Our ROV's lamps each have one 10 W white LED that throws much of its light sideways. I want that light sent forward through the window.

Work from the front face of the LED's disc. The LED itself is 7 mm across and stands 3 mm high, on the centreline. The lamp body's bore round it is 26 mm, and the glass begins 12.4 mm ahead of the disc; nothing may push on the glass. Two supply wires, 1.5 mm thick, come up through the disc 8.5 mm either side of centre and are soldered on its face, so they need room and mustn't touch metal. The part is bonded in place. It's dry and sealed, but warm. Four lamps per vehicle, 80 reflectors a year.

Turned 6061-T6 suits this: it takes the LED's warmth, and its cone can be polished to a mirror, which stays bright in the dry lamp. Eighty a year is easy bar work.

The outside is 25.8 mm, an easy fit in the 26 mm bore. The length is 12.2 mm, which stops 0.2 mm short of the glass.

Inside, a 10 mm throat clears the LED by 1.5 mm all round. After 1 mm it opens as a straight cone to 24 mm at the front, with walls leaning about 32° from the axis. A straight cone is simple to turn and to polish.

The wires shape the back. Only a foot of 14 mm touches the disc. Outside it the metal is cut back by 2.5 mm, which makes room for the solder joints. The wires' inner edges lie 7.75 mm from the centre, so they clear the foot by 0.75 mm. Where that relief ends, about 1 mm of wall is left to the cone.

CAD program (FreeCAD, mm):

```python
"""Reflector."""

import FreeCAD as App
import Part
from FreeCAD import Vector

REFLECTOR_D, REFLECTOR_L, REFLECTOR_THROAT, REFLECTOR_MOUTH = 25.8, 12.2, 10, 24
REFLECTOR_FOOT = 14
REFLECTOR_RELIEF = 2.5
EDGE = 0.4  # chamfer on the outer edge of the relieved back


def section(points):
    """Half the section of a round piece, as (radius, z)."""
    corners = [Vector(r, 0, z) for r, z in points]
    return Part.Face(Part.makePolygon(corners + corners[:1]))


REFLECTOR_BACK = [(REFLECTOR_FOOT / 2, 0), (REFLECTOR_FOOT / 2, REFLECTOR_RELIEF), (REFLECTOR_D / 2 - EDGE, REFLECTOR_RELIEF), (REFLECTOR_D / 2, REFLECTOR_RELIEF + EDGE)]

reflector = section([(REFLECTOR_THROAT / 2, 0), *REFLECTOR_BACK, (REFLECTOR_D / 2, REFLECTOR_L),
                     (REFLECTOR_MOUTH / 2, REFLECTOR_L), (REFLECTOR_THROAT / 2, 1)]).revolve(Vector(0, 0, 0), Vector(0, 0, 1), 360)

result = reflector
Part.show(result)
```
